Seven loose leads, 14 mm across as a bundle, leave the rear of a hollow robot joint and twist by up to 170° each way. They must not rub on the rotating tube they come out of, since that tube drives an angle encoder.

- A fixed 6 mm plate stands behind the joint; its rear face is z = 0 and its bore is 32 mm.
- A bearing fills that bore from z = 2 inwards.
- The rotating tube has a 22 mm bore and also ends at z = 2.
- The part must touch neither tube nor bearing.
- Chafing is slow but lasts for the life of the machine.
- 200 a year.

The leads need a smooth fixed edge that stands further in than the tube. I make the bore 20 mm, 1 mm a side inside the tube's 22, so sideways pull lands on the bush and goes into the plate.

A Ø31.8 spigot enters the plate by 1.5 mm and is bonded there, which leaves 0.5 mm to the bearing and the tube. A Ø34 flange, 1.5 mm thick, stops it at the right depth. The rear mouth is rounded with a 2 mm radius, where the leads bend away, and the inner edge with 0.5 mm.

PA12 slides well against cable jackets. Powder printing makes this small ring without a mould, which 200 a year would hardly repay. As printed, its skin is grainy and would slowly file through the jackets, so each ring must be vapour-smoothed before it is bonded in.

CAD program (FreeCAD, mm):

```python
"""Large cable bush."""

import math

import FreeCAD as App
import Part
from FreeCAD import Vector

BUSH_LIP, BUSH_LENGTH, BUSH_FLANGE = 1, 1.5, 1.5
TUBE_BORE, TUBE_BEARING = 22, (25, 32, 4)


def section(r, z):
    """A point of the half section of a round piece, as (radius, z)."""
    return Vector(r, 0, z)


def rounding(r, z, radius, side):
    """The rounded corner at (r, z) on the bore, from low z to high; side is 1 at the bottom and -1 at the top."""
    lean = radius * (1 - math.sqrt(0.5))
    ends = [section(r + radius, z), section(r, z + side * radius)]
    start, end = ends if side > 0 else ends[::-1]
    return Part.Arc(start, section(r + lean, z + side * lean), end).toShape()


bore, seat = TUBE_BORE / 2 - BUSH_LIP, TUBE_BEARING[1] / 2 - 0.1
bottom_round, top_round, lead_in = 2, 0.5, 0.3

outer = Part.makePolygon([
    section(bore + top_round, BUSH_LENGTH),
    section(seat - lead_in, BUSH_LENGTH),
    section(seat, BUSH_LENGTH - lead_in),
    section(seat, 0),
    section(seat + 1.1, 0),
    section(seat + 1.1, -BUSH_FLANGE),
    section(bore + bottom_round, -BUSH_FLANGE),
])
inner = Part.makeLine(section(bore, -BUSH_FLANGE + bottom_round), section(bore, BUSH_LENGTH - top_round))
profile = Part.Wire(outer.Edges + [
    rounding(bore, -BUSH_FLANGE, bottom_round, 1),
    inner,
    rounding(bore, BUSH_LENGTH, top_round, -1),
])
bush = Part.Face(profile).revolve(Vector(0, 0, 0), Vector(0, 0, 1), 360)

result = bush
Part.show(result)
```
